- Closes the service hatch in a shaker's chamber floor and keeps spills off the drive below. It comes off for a belt change.
- Datum: the hatch's centre, at the floor's top face.
- Hatch: 394 mm square. The floor has twelve M4 threads round it, on a 409 mm square: one at each corner and two along each side, 68.2 mm either side of the middle.
- A sponge gasket, 3 mm thick when free, lies on the floor and is to be squeezed to 2 mm.
- Four posts, at most 20 mm thick, rise through the cover to the tray. Their mean positions are (±125, ±125), and each circles on a 12.5 mm radius.
- Drive parts below reach to 3.4 mm under the floor's top. The tray's underside circles 9.65 mm above it.
- 3 mm rubber rings will be bonded round the post openings.
- Up to 65 °C; water and 70% ethanol.
- 400 a year.

The cover has to seal a large hatch in a low space while four posts circle through it.

A flat blank is enough: 2.28 mm aluminium sheet, laser-cut and powder coated, with no bends. On the squeezed gasket its top is 4.3 mm above the floor. The 3 mm rings then still pass 2.4 mm under the tray, and the drive parts stay 5.4 mm below the sheet.

Each post sweeps a circle of 20 + 25 = 45 mm. The openings are 56 mm, which leaves 5.5 mm all round for errors in the castings and in placing the cover.

The outline is 424 mm square, so it overlaps the hatch by 15 mm on every side. The screws run along the middle of that band. They are about 136 mm apart, so that the thin sheet presses the sponge between them as well as at the corners.

The model, in CadQuery:

```python
"""Drive cover. Its underside is z = 0, which lies 2 mm above the floor's top face, on the squeezed gasket."""

import cadquery as cq

SHEET = 2.28
M4_CLEAR = 4.5
COVER = 424
COVER_SCREW = 204.5
POST = 125
POST_HOLE = 56
SIDES = (-1, 1)


def four(x, y):
    return [(i * x, j * y) for i in SIDES for j in SIDES]


POSTS = four(POST, POST)
COVER_SCREWS = four(COVER_SCREW, COVER_SCREW) + four(COVER_SCREW, COVER_SCREW / 3) + four(COVER_SCREW / 3, COVER_SCREW)


result = (
    cq.Workplane("XY")
    .box(COVER, COVER, SHEET, centered=(True, True, False))
    .edges("|Z")
    .fillet(7)
    .faces(">Z")
    .workplane(origin=(0, 0, 0))
    .pushPoints(POSTS)
    .hole(POST_HOLE)
    .pushPoints(COVER_SCREWS)
    .hole(M4_CLEAR)
)
```
